This is the left side of an outdoor resistor box, 850 mm deep, and it carries half of 151 kg on a concrete pad, or 750 N at one lifting eye. Measured from the middle of its foot on the outer face, anchors (15.9 mm holes) and M12 eyes lie 387 mm fore and aft and 38 mm inward; the roof rests on its top, 825.7 mm up at mid-depth and falling 1° each way, and shelters the top 37.4 mm from rain; square-necked M12 floor bolts cross it 220 mm up at -350, -130, 245 and 350 mm (rear positive). At front and rear, 38 mm inward, come another floor bolt at 220 mm, M6 clinch nuts for the covers at 292, 511 and 730 mm, an M6 screw at 795.7 mm (into a 4.76 mm steel bracket, which lies under the eye's seat and takes its pull to the wall's corner) and, where wanted, an M10 earth stud at 89 mm; hot air must escape near the top, and we need 300 a year.

Apart from four floor bolts through its face, everything that mates with this wall sits 38 mm inside it, so one sheet with a flange on all five edges can meet it all without a separate frame. I take 2.28 mm galvanised steel, laser-cut and folded. The 76 mm flanges put every 38 mm hole line in mid-flange: the foot for the anchors, the two corners as posts, and the two sloping tops as roof seats.

Floor bolts get 12.7 mm square holes, which hold their necks while the nut is turned from inside. Clinch nuts get 8.7 mm round ones.

Hot air leaves through 16 slots of 86 × 11 mm, in two rows under each slope. The lower row ends 37.0 mm below the top edge, just within the roof's shelter. The corners are relieved, so that each flange folds without tearing its neighbour.

The model, in CadQuery:

```python
"""Left wall, lying on its outer face: x runs to the rear, y up and z inward from the middle of its foot."""

from math import radians, tan
import cadquery as cq

HEAVY = 2.28
BEND_R = 2.5
SEAM = 0.2
RELIEF = 0.5
CLEAR = {3: 3.2, 6: 7, 10: 11, 12: 13.5}  # hole for each bolt size
DEPTH = 850
HEIGHT = 820
FLANGE = 76
EDGE = FLANGE / 2
CORNER_Y = DEPTH / 2 - EDGE
ROOF_W = 914
FALL = 1
RISE = tan(radians(FALL))
RIDGE_Z = HEIGHT + RISE * ROOF_W / 2
WALL_H = RIDGE_Z - HEAVY
ANCHOR_D = 15.9
EARTH_Z, BOLT_Z, SIDE_BOLT_Y, SQUARE, CLINCH_D = 89, 220, 350, 12.7, 8.7
BRACKET_T = 4.76
BRACKET_TAP = 18
COVER_Z = 511
SCREW_PITCH = 219
RAIL_YS = (-130, 245)
EAVE_SCREW_Z = WALL_H - RISE * (DEPTH / 2 - HEAVY - BRACKET_T / 2) - HEAVY - BRACKET_T / 2 - BRACKET_TAP
WALL_VENT, WALL_VENT_PITCH, WALL_VENTS, WALL_VENT_DROPS = (86, 11), 92, 4, (17.2, 31.5)  # two rows under each slope


def pan(outline, depth, t):
    """A sheet with all its edges folded up, and relieved corners."""
    p = (
        cq.Workplane("XY")
        .polyline(outline)
        .close()
        .extrude(depth)
        .faces("<Z")
        .edges()
        .fillet(BEND_R + t)
        .faces(">Z")
        .shell(-t)
    )
    seam, relief = 2 * (t + SEAM), 2 * (t + BEND_R + RELIEF)
    corners = cq.Workplane("XY").pushPoints(outline)
    return p.cut(corners.box(seam, seam, 2 * depth)).cut(corners.box(relief, relief, relief))


hand = 1

shoulder = WALL_H - RISE * DEPTH / 2
slopes = {s: cq.Workplane("XY", origin=(0, WALL_H, 0)).transformed(rotate=(0, 0, -s * FALL)) for s in (-1, 1)}

p = pan([(-DEPTH / 2, 0), (DEPTH / 2, 0), (DEPTH / 2, shoulder), (0, WALL_H), (-DEPTH / 2, shoulder)], FLANGE, HEAVY)

# floor and rail bolts
p = p.cut(
    cq.Workplane("XY")
    .pushPoints([(hand * y, BOLT_Z) for y in (-SIDE_BOLT_Y, *RAIL_YS, SIDE_BOLT_Y)])
    .rect(SQUARE, SQUARE)
    .extrude(HEAVY)
)

# corner flanges: eave screw, cover nuts, floor bolt, earth bond
p = p.cut(
    cq.Workplane("YZ")
    .pushPoints([(EAVE_SCREW_Z, EDGE)])
    .circle(CLEAR[6] / 2)
    .pushPoints([(COVER_Z + k * SCREW_PITCH, EDGE) for k in (-1, 0, 1)])
    .circle(CLINCH_D / 2)
    .pushPoints([(BOLT_Z, EDGE)])
    .rect(SQUARE, SQUARE)
    .pushPoints([(EARTH_Z, EDGE)])
    .circle(CLEAR[10] / 2)
    .extrude(DEPTH, both=True)
)

# anchors
p = p.cut(
    cq.Workplane("XZ")
    .pushPoints([(-CORNER_Y, EDGE), (CORNER_Y, EDGE)])
    .circle(ANCHOR_D / 2)
    .extrude(2 * HEAVY, both=True)
)

# eave vents and eyebolts
for s, slope in slopes.items():
    vents = [(s * (k + 0.5) * WALL_VENT_PITCH, -drop) for k in range(WALL_VENTS) for drop in WALL_VENT_DROPS]
    p = p.cut(slope.pushPoints(vents).slot2D(*WALL_VENT).extrude(HEAVY))
    p = p.cut(
        slope.transformed(rotate=(90, 0, 0))
        .pushPoints([(s * CORNER_Y, EDGE)])
        .circle(CLEAR[12] / 2)
        .extrude(2 * HEAVY, both=True)
    )

result = p
```
